This plate joins a two-bag gripper to the robot's wrist. Take the wrist axis as datum, x across and y along the tool.

**Above:** a wrist with a 63 mm spigot, two 8 mm dowels at 0 and 120 degrees, and twelve M12 threads, all on a 160 mm circle. The threads sit 10 and 30 degrees either side of 60, 180 and 300 degrees. Their screws come from below. The spigot and the dowels need H7 bores. Nothing else may stand above the wrist face.

**Below:** two flat-topped rails, 60 mm wide, centred at x = ±140, with slots for M8 nuts at x = ±125 and ±155. A junction box hangs from four M5 screws at x = ±45, y = 121 and 171. Its plug faces outward at y = 188 and must stay in the open.

The tool and bags weigh 205 kg and see 2 g, or 4020 N. Keep the plate light. Forty a year.

A milled 6061-T6 plate, 340 x 370 x 20 mm, covers both rails and ends at y = 185, short of the plug. It weighs 6.8 kg before holes, against 20 kg in steel.

Sixteen M8 screws hold it to the rails, four along each slot at y = ±55 and ±165. Their heads sink 8 mm, flush with the wrist face, and 12 mm of metal stays under them. The 20 mm also gives the M5 threads 13 mm of depth without breaking through.

Bending is small. Even if half the load, 2010 N, acted over the full 125 mm from the inner slots to the wrist axis, it would be 251 N m. On the 280 mm of width left there beside the spigot bore and two M12 holes, that is under 14 MPa.

The spigot bore, dowel holes and all the through holes are cut from the wrist side in one set-up, so the tool sits true to the robot. The plate is then turned over only for facing and the M5 threads. The fitted bores are masked when it is anodised.

CAD program (CadQuery, mm):

```python
"""Top plate."""

from math import cos, radians, sin, tan
import cadquery as cq

CLEARANCE = {3: 3.4, 4: 4.5, 5: 5.5, 6: 6.6, 8: 9, 10: 11, 12: 13.5}
COARSE = {3: 0.5, 4: 0.7, 5: 0.8, 6: 1, 8: 1.25, 10: 1.5}
EDGE = 0.5  # chamfer on the upper edges of the outline and the spigot bore
CELL = 30
RAIL_X = 140
PLATE_W, PLATE_L, PLATE_T, PLATE_R, PILOT_D = 340, 370, 20, 3, 63
ROBOT_PCD, ROBOT_THREAD, DOWEL_D = 160, 12, 8
ROBOT_ANGLES = [group + step for group in (60, 180, 300) for step in (-30, -10, 10, 30)]
DOWEL_ANGLES = (0, 120)
PLATE_HOLES = [(s * (RAIL_X + k * CELL / 2), y) for s in (-1, 1) for k in (-1, 1) for y in (-165, -55, 55, 165)]
COUNTERBORE_D, PLATE_SINK = 14, 8
BOX_Y = 146
BOX_SCREWS = (90, 50)
BOX_THREAD = 13


def tapped_hole(start, d, depth):
    """A blind thread, with its tap drill three pitches deeper and the drill's point."""
    core = d - COARSE[d] if d != 8 else 6.8
    floor = depth + 3 * COARSE[d]
    tip = floor + core / 2 * tan(radians(20))
    return (
        cq.Workplane("XZ")
        .polyline([(0, 0), (d / 2, 0), (d / 2, depth), (core / 2, depth), (core / 2, floor), (0, tip)])
        .close()
        .revolve(360, (0, 0, 0), (0, 1, 0))
        .translate(start)
    )


def grid(size):
    return [(a * size[0] / 2, b * size[1] / 2) for a, b in ((-1, -1), (1, -1), (1, 1), (-1, 1))]


def on_circle(d, angles):
    return [(d / 2 * cos(radians(a)), d / 2 * sin(radians(a))) for a in angles]


part = (
    cq.Workplane("XY")
    .box(PLATE_W, PLATE_L, PLATE_T, centered=(True, True, False))
    .edges("|Z")
    .fillet(PLATE_R)
    .faces(">Z")
    .workplane(origin=(0, 0, 0))
    .hole(PILOT_D)  # for the wrist's spigot
    .faces(">Z")
    .edges()
    .chamfer(EDGE)
)
part = (
    part.faces(">Z")
    .workplane(origin=(0, 0, 0))
    .pushPoints(on_circle(ROBOT_PCD, ROBOT_ANGLES))
    .hole(CLEARANCE[ROBOT_THREAD])
    .faces(">Z")
    .workplane(origin=(0, 0, 0))
    .pushPoints(on_circle(ROBOT_PCD, DOWEL_ANGLES))
    .hole(DOWEL_D)
    .faces(">Z")
    .workplane(origin=(0, 0, 0))
    .pushPoints(PLATE_HOLES)
    .cboreHole(CLEARANCE[8], COUNTERBORE_D, PLATE_SINK)
)
for x, y in grid(BOX_SCREWS):
    part = part.cut(tapped_hole((x, BOX_Y + y, 0), 5, BOX_THREAD))

result = part
```
